- Job: hold small travel sensors beside a motor-driven slide in a wafer lift, so that each can be set anywhere along the slide and clamped there.
- Datum: the lower of two M2.5 threaded holes in the slide's flat side. The second is 258 mm above it. Both are 5 mm deep.
- The side face is flat between the holes and supports the part along its length.
- Sensor foot: 6.5 mm wide and 1.7 mm thick, on a neck 4.5 mm wide. It may be slid in from an end.
- Sensors must be able to stand anywhere between the two holes.
- Load: the sensors' own weight, a few grams each. The part does not move.
- Dry cleanroom air.
- 1,200 a year.

The sensors need the same slot over more than 250 mm, so this is an extrusion in 6063-T6. At 1,200 a year it comes to about 317 m of section, sawn to 264 mm and drilled twice.

The section is 9 mm wide and 4.5 mm high. Inside, the slot is 6.8 mm wide and 1.9 mm high, which takes the 6.5 × 1.7 mm foot. The lips are 1.1 mm thick and leave a 5 mm opening for the neck.

That opening also passes the 4.5 mm head of an M2.5 cap screw. The head bears on the 1.5 mm floor and stays 0.5 mm below the lips' outer face, so the rail needs no mounting ears. The heads block the slot, so one screw comes out while a sensor is slid in. The 2.9 mm holes are 258 mm apart, 3 mm from each end.

The model, in CadQuery:

```python
"""Sensor rail. Z runs up the slide and Y out from its side face; the lower hole, the brief's datum, is at Z = -5."""

import cadquery as cq

CLEARANCE = {2: 2.4, 2.5: 2.9, 3: 3.4, 4: 4.5, 5: 5.5}
RAIL_L = 250
HOUSING_WALL = 10
PLATE_FLANGE = 6
SENSOR_W, SENSOR_H, SENSOR_BASE, SENSOR_WALL, SENSOR_SLOT, SENSOR_OVER = 9, 4.5, 1.5, 1.1, 5, 3
SENSOR_ZS = (-HOUSING_WALL / 2, RAIL_L + PLATE_FLANGE / 2)


def symmetric(half):
    """A whole outline from its +X half."""
    return [*half, *[(-x, y) for x, y in reversed(half)]]


def sensor_section():
    inside, lip = SENSOR_W / 2 - SENSOR_WALL, SENSOR_H - SENSOR_WALL
    return symmetric([(SENSOR_W / 2, 0), (SENSOR_W / 2, SENSOR_H), (SENSOR_SLOT / 2, SENSOR_H), (SENSOR_SLOT / 2, lip), (inside, lip), (inside, SENSOR_BASE)])


holes = (
    cq.Workplane("XZ")
    .pushPoints([(0, z) for z in SENSOR_ZS])
    .circle(CLEARANCE[2.5] / 2)
    .extrude(-SENSOR_BASE)
)

rail = (
    cq.Workplane("XY")
    .workplane(offset=SENSOR_ZS[0] - SENSOR_OVER)
    .polyline(sensor_section())
    .close()
    .extrude(SENSOR_ZS[1] - SENSOR_ZS[0] + 2 * SENSOR_OVER)
    .cut(holes)
)

result = rail
```
